This is the moving conductor of one contactor pole. It joins two fixed contacts when a spring-loaded carrier lifts it. A contactor has three, so 12,000 are made a year.

All positions are from the bridge's centre, y along its length.

- Fixed contact heads, 6 mm across, at y = ±11. The bridge carries matching rivets there, with 3 mm shanks.
- Carrier: a channel 6.4 mm wide at its narrowest and up to 12 mm long in y. The bridge must slide freely in it, and the carrier must also keep it from drifting along y.
- Spring: 6.2 mm outside diameter, pressing at the centre with 3.2 N at touch and 4.8 N fully closed.
- The arc chamber allows x = ±6.6 and y = ±18.6.
- Current: 9 A continuous, with arcs at each opening.

Nine amperes through a small moving piece calls for a good conductor that also holds a staked rivet. Brass C260 strip, 2 mm thick, is pierced and blanked in one die.

The outline is a dumb-bell, 30 mm long. The neck is 6 mm wide, so it slides in the 6.4 mm channel. The ends widen to 9 mm at y = ±6.3, and their shoulders straddle the 12 mm carrier with 0.3 mm at each side. That keeps the rivets opposite the fixed contacts without another part.

The neck's section is 6 × 2 = 12 mm². Beside a rivet hole it is (9 − 3) × 2, also 12 mm², so the current density is 0.75 A/mm² at both. In bending, half the spring force at 11 mm gives 2.4 × 11 = 26 N·mm, under 7 MPa in the neck.

The 9 mm ends support the full 6 mm rivet heads. Corners are rounded to 0.7 mm.

The model, in OpenSCAD:

```openscad
// Bridge.

$fn = 96;

STRAP_T = 2;
TIP_Y = 11;
TIP_D = 6;

BRIDGE_HALF = [[4.5, -15], [4.5, -6.3], [3, -6.3], [3, 6.3], [4.5, 6.3], [4.5, 15]];
BRIDGE_OUTLINE = concat(BRIDGE_HALF, [for (p = BRIDGE_HALF) -p]);
BRIDGE_R = 0.7;

eps = 0.01;

module bore(d, z0, z1) {
    translate([0, 0, z0 - eps])
        cylinder(d = d, h = z1 - z0 + 2 * eps);
}

// A polygon, anticlockwise, with round corners.
module outline(points, r) {
    offset(r = -r)
        offset(r = 2 * r)
            offset(delta = -r)
                polygon(points);
}

difference() {
    linear_extrude(STRAP_T)
        outline(BRIDGE_OUTLINE, BRIDGE_R);
    for (y = [-TIP_Y, TIP_Y])
        translate([0, y, 0])
            bore(TIP_D / 2, 0, STRAP_T);
}
```
